- Joins a pallet truck's fork to the underside of its battery box, and holds one end of the shaft on which the lift's crank turns.
- Datum: the shaft's axis; shaft 24.97 mm.
- Box floor's underside: 53.65 mm above. The box's back stands on the same level, 13 to 26 mm behind the axis. The box's front plate starts 273.65 mm ahead.
- The fork's flank lies against the inner face from 80 mm ahead onward, between 20 and 72 mm below the axis.
- The drive frame comes within 97 mm behind the axis.
- Shaft load: 52 kN at worst, mostly rearward.
- The fork brings 3.3 kN m, shared with a second plate on its other flank.
- The crank's hub turns beside the inner face.
- Quantity: 120 a year.

One flat plate can do both jobs, since shaft, fork and box all meet in the same upright plane. It is laser-cut from 12.7 mm S355.

Its upper edge runs 298 mm, from the box's front to under its back. The fork's moment then reaches the box as a pair of forces far apart, 3,300 / 0.298 = 11 kN before the second plate takes its share. The lower part overlaps the fork's flank for 194 mm.

The shaft pushes toward the rear edge, so the plate continues 36 mm behind the axis. That leaves 23.5 mm of metal behind the hole: 52,000 / (2 x 12.7 x 23.5) = 87 MPa in shear. The hole itself bears 164 MPa.

The 25 mm hole is reamed in line with the one in the opposite cheek after welding, because the long shaft must pass through both. The two lower corners toward the rear are rounded to 30 mm.

CAD program (FreeCAD, mm):

```python
"""Outer cheek, drawn flat: x runs ahead, y up and z through the plate. The shaft's axis is at x = 960, y = 225, not at the origin."""

import math
import FreeCAD as App
import Part
from FreeCAD import Vector

T6 = 6.35
T13 = 12.7
LIFT = 120
FACE_Y = 1240
BACK_Y = 934
BOX_FLOOR = 285
FORK_H = 52
FORK_TOP = 85 + LIFT
FORK_HEEL = 1040
CRANK_AT = (960, 225)
LEAD_IN = 0.5


def edges_through(points):
    """Lines from corner to corner, with an arc at each corner that has a radius."""
    at, turns = [Vector(p[0], p[1], 0) for p in points], []
    for k, p in enumerate(points):
        if len(p) < 3:
            turns.append((at[k], None, at[k]))
            continue
        a, b = (at[k - 1] - at[k]).normalize(), (at[(k + 1) % len(at)] - at[k]).normalize()
        half = math.acos(a.dot(b)) / 2
        leg, rise = p[2] / math.tan(half), p[2] / math.sin(half) - p[2]
        turns.append((at[k] + a * leg, at[k] + (a + b).normalize() * rise, at[k] + b * leg))
    edges = []
    for k, (start, middle, end) in enumerate(turns):
        if middle is not None:
            edges.append(Part.Arc(start, middle, end).toShape())
        onward = turns[(k + 1) % len(at)][0]
        if (onward - end).Length > 1e-6:
            edges.append(Part.LineSegment(end, onward).toShape())
    return edges


def outline(points):
    return Part.Face(Part.Wire(edges_through(points)))


def slab(points, low, high):
    """Extrudes an outline from low to high."""
    face = outline(points)
    face.translate(Vector(0, 0, low))
    return face.extrude(Vector(0, 0, high - low))


def mouth(d, z, way, spot):
    """The lead-in chamfer of a bore that opens at z, toward +z or -z."""
    return Part.makeCone(d / 2 + LEAD_IN, d / 2, LEAD_IN, Vector(*spot, z), Vector(0, 0, -way))


def seats(shape, d, spots, low, high):
    """Reamed holes for pins and bushes, with a lead-in at each end."""
    for spot in spots:
        shape = shape.cut(Part.makeCylinder(d / 2, high - low, Vector(*spot, low)))
        shape = shape.cut(mouth(d, low, -1, spot))
        shape = shape.cut(mouth(d, high, 1, spot))
    return shape


FORK_LOW = FORK_TOP - FORK_H

y, z = CRANK_AT
cheek = slab([(y - 36, z - 30, 30), (FORK_HEEL, FORK_LOW + 8, 30), (FACE_Y - T6, FORK_LOW + 8), (FACE_Y - T6, BOX_FLOOR - T6), (BACK_Y + 2, BOX_FLOOR - T6), (y - 36, z + 22, 20)], 0, T13)
cheek = seats(cheek, 25, [CRANK_AT], 0, T13)

result = cheek
Part.show(result)
```
